- Ties a button, a metal cup and a spacer to the side of a lid, as a figure's eye. The spacer is also glued; the button has only this.
- Datum: the lid's outer surface at the eye's centre; outward is positive.
- Stack: spacer to 0.8 mm, cup to 1.1 mm, button to 3.3 mm.
- Holes: 1.3 mm in button, spacer and lid, in pairs 3 mm apart, side by side. The cup has one 4.2 mm hole.
- Lid: upright, 58 mm diameter, 0.18 mm wall. A can's rim, 55 mm in diameter, later slides up inside it past the eye.
- Closed by hand from inside the lid. Kept indoors.
- 100 a year, two in each figure.

The gap behind the lid's wall settles the wire. Between the lid's inside and the can's rim there is 28.8 − 27.5 = 1.3 mm. A 0.8 mm wire lying on the wall leaves about 0.5 mm for the rim to pass. It also threads easily through 1.3 mm holes, and its two legs span 3.8 mm, inside the cup's 4.2 mm hole.

I use soft steel, zinc-plated, bent as a staple. The bar lies flat on the button like a sewn thread, with bends of 0.8 mm centreline radius. The legs run through the stack to the inside of the lid.

Each tail is folded down for 3.5 mm. Downward is the direction in which the lid's wall is straight, so the tail bears along its length. Folded sideways, it would stand off the curve and leave the rim only about 0.1 mm.

The model, in FreeCAD:

```python
"""Eye tie."""

import math
import FreeCAD as App
import Part
from FreeCAD import Vector

tin = 0.18  # gauge
head_cap_d = 58
eye_t = 0.3
eye_saddle_t = 0.8
pupil_t = 2.2
pupil_pitch = 3
tie_d = 0.8
tie_tail = 3.5


def rounded(corners):
    """Lines and arcs through corners, each a point and the radius there."""
    points = [Vector(*point) for point, _ in corners]
    edges, at = [], points[0]
    for before, here, after, (_, radius) in zip(points, points[1:], points[2:], corners[1:]):
        way_in, way_out = (here - before).normalize(), (after - here).normalize()
        half_turn = way_in.getAngle(way_out) / 2
        back = radius * math.tan(half_turn)
        start, end = here - way_in * back, here + way_out * back
        middle = here + (way_out - way_in).normalize() * (radius / math.cos(half_turn) - radius)
        if (start - at).Length > 1e-5:
            edges.append(Part.LineSegment(at, start).toShape())
        edges.append(Part.Arc(start, middle, end).toShape())
        at = end
    return edges + [Part.LineSegment(at, points[-1]).toShape()]


def staple(pitch, top, bottom, tail, diameter, stand_off=0):
    """Corners of a stitch that lies on the height top, and whose tails are folded down until they bear on the height bottom."""
    x, high, low = pitch / 2, top + diameter / 2, bottom - diameter / 2
    leg = [(-tail, low), (0, low - stand_off), (0, high)]
    return [((side * x, y, z), diameter) for side in (-1, 1) for y, z in leg[::-side]]


def inside_of(diameter, x):
    """How far the inside of a round wall lies behind its front, x to the side."""
    return math.sqrt((diameter / 2 - tin) ** 2 - x**2) - diameter / 2


eye_tie_path = staple(pupil_pitch, eye_saddle_t + eye_t + pupil_t, inside_of(head_cap_d, pupil_pitch / 2), tie_tail, tie_d)
corners = eye_tie_path
diameter = tie_d

path = Part.Wire(rounded(corners))
start, towards = Vector(*corners[0][0]), Vector(*corners[1][0])
profile = Part.Wire(Part.Circle(start, towards - start, diameter / 2).toShape())

result = path.makePipeShell([profile], True, False)
Part.show(result)
```
